Both non-return valves of a small air pump are to be made as one part, 30,000 a year, that lies between two plates and opens and shuts 100 times a second at up to 0.3 bar. From the centre of its pocket, which is oblong, 15.1 x 7.5 mm and 0.5 mm deep in the lower plate, the inlet is a 1.6 mm hole in the upper plate at x -3.8, with a recess 4.8 mm across and 0.8 mm deep below it for the valve to open into; the outlet at x 3.8 is the same arrangement the other way up. Neither valve may need a spring, and air must not leak from one to the other between the plates.

Two flaps in one silicone sheet do the work of two valves, and the rubber's own elasticity closes them.

Each flap is 3.2 mm across and covers its 1.6 mm hole with 0.8 mm to spare all round. It hangs on a strip 1.4 mm wide with 0.8 mm of free length, so it bends there easily. A 0.8 mm gap round the rest lets the air past. Shut against 0.3 bar, a flap carries only 0.03 MPa x 2 mm² = 0.06 N.

The sheet is 0.5 mm thick, exactly the pocket's depth, so the plates don't pinch it and the flaps lie on their seats without preload. Sealing is left to a bead 0.15 mm high round each valve, at 3 mm radius and so outside the 4.8 mm recess. Only these beads are squeezed.

The part is the same after half a turn, so either end fits. Compression moulding forms the beads and the gaps together.

The part in FreeCAD (millimetres):

```python
"""Flap sheet."""

import FreeCAD as App
import Part
from FreeCAD import Vector

FLAP_X = 3.8
FLAP_D = 3.2
FLAP_ROOM = 4.8
SHEET = (14.8, 7.2)
SHEET_T = 0.5
SHEET_BEAD = 0.15

Z = Vector(0, 0, 1)

end_r = SHEET[1] / 2
end_x = SHEET[0] / 2 - end_r
outline = Part.Wire([
    Part.LineSegment(Vector(-end_x, -end_r, 0), Vector(end_x, -end_r, 0)).toShape(),
    Part.Arc(Vector(end_x, -end_r, 0), Vector(end_x + end_r, 0, 0), Vector(end_x, end_r, 0)).toShape(),
    Part.LineSegment(Vector(end_x, end_r, 0), Vector(-end_x, end_r, 0)).toShape(),
    Part.Arc(Vector(-end_x, end_r, 0), Vector(-end_x - end_r, 0, 0), Vector(-end_x, -end_r, 0)).toShape(),
])
sheet = Part.Face(outline).extrude(Vector(0, 0, SHEET_T))

# the room around a flap, open where the flap hangs on the sheet
center = Vector(FLAP_X, 0, 0)
room = Part.makeCylinder(FLAP_ROOM / 2, SHEET_T, center)
room = room.cut(Part.makeCylinder(FLAP_D / 2, SHEET_T, center))
room = room.cut(Part.makeBox(2, 1.4, SHEET_T, Vector(FLAP_X + 2 - 1, -0.7, 0)))
for angle in (0, 180):
    sheet = sheet.cut(room.rotated(Vector(0, 0, 0), Z, angle))

r = (FLAP_ROOM + SHEET[1]) / 4
for s in (-1, 1):  # only these beads are squeezed
    base = Vector(s * FLAP_X, 0, SHEET_T)
    bead = Part.makeCone(r + 0.25, r + 0.1, SHEET_BEAD, base)
    bead = bead.cut(Part.makeCone(r - 0.25, r - 0.1, SHEET_BEAD, base))
    sheet = sheet.fuse(bead)

result = sheet.removeSplitter()
Part.show(result)
```
